Four posts hold a small quadcopter's battery plate above its centre plate. The facing sides of the two plates are 13 mm apart, and each plate is 1.2 mm thick. An M1.4 x 4 screw comes through each plate into the post's end.

Space is tight: an arm's end and the foam under the circuit board both come within 1.4 mm of the post's axis. A hard landing presses about 1.5 N down each post, and crashes add knocks from the side. The screws are taken out and put back during repairs. We use 8,000 a year.

Repeated screwing calls for metal threads, and the neighbours limit the radius to 1.4 mm. I turn the post from 6061-T6 aluminium, 2.4 mm in diameter and 13 mm long. That leaves 0.2 mm to the nearest neighbour and a 0.5 mm wall outside the M1.4 thread.

A 4 mm screw through a 1.2 mm plate enters by 2.8 mm. The thread is 3.4 mm deep, so the head always clamps before the screw runs out of thread. The drill goes on to 4.4 mm to give the tap room. Between the two holes 4.2 mm stays solid.

The 1.5 N is nothing for this section; the thread sets the diameter. Both ends are alike, with 0.1 mm chamfers, so the post can't be fitted the wrong way up.

The model, in build123d:

```python
"""Standoff."""

from build123d import *

SCREW_D = 1.4
SCREW_PITCH = 0.3
POST_D = 2.4
POST_LENGTH = 13
POST_THREAD, POST_DRILL = 3.4, 4.4
LEAD_IN = 0.1
UP = (Align.CENTER, Align.CENTER, Align.MIN)

core = SCREW_D - SCREW_PITCH
with BuildPart() as post:
    Cylinder(POST_D / 2, POST_LENGTH, align=UP)
    chamfer(post.edges().filter_by(GeomType.CIRCLE), LEAD_IN)
    with Locations(Plane.XY, Plane(origin=(0, 0, POST_LENGTH), z_dir=(0, 0, -1))):
        Cylinder(SCREW_D / 2, POST_THREAD, align=UP, mode=Mode.SUBTRACT)
        Cylinder(core / 2, POST_DRILL, align=UP, mode=Mode.SUBTRACT)

result = post.part
```
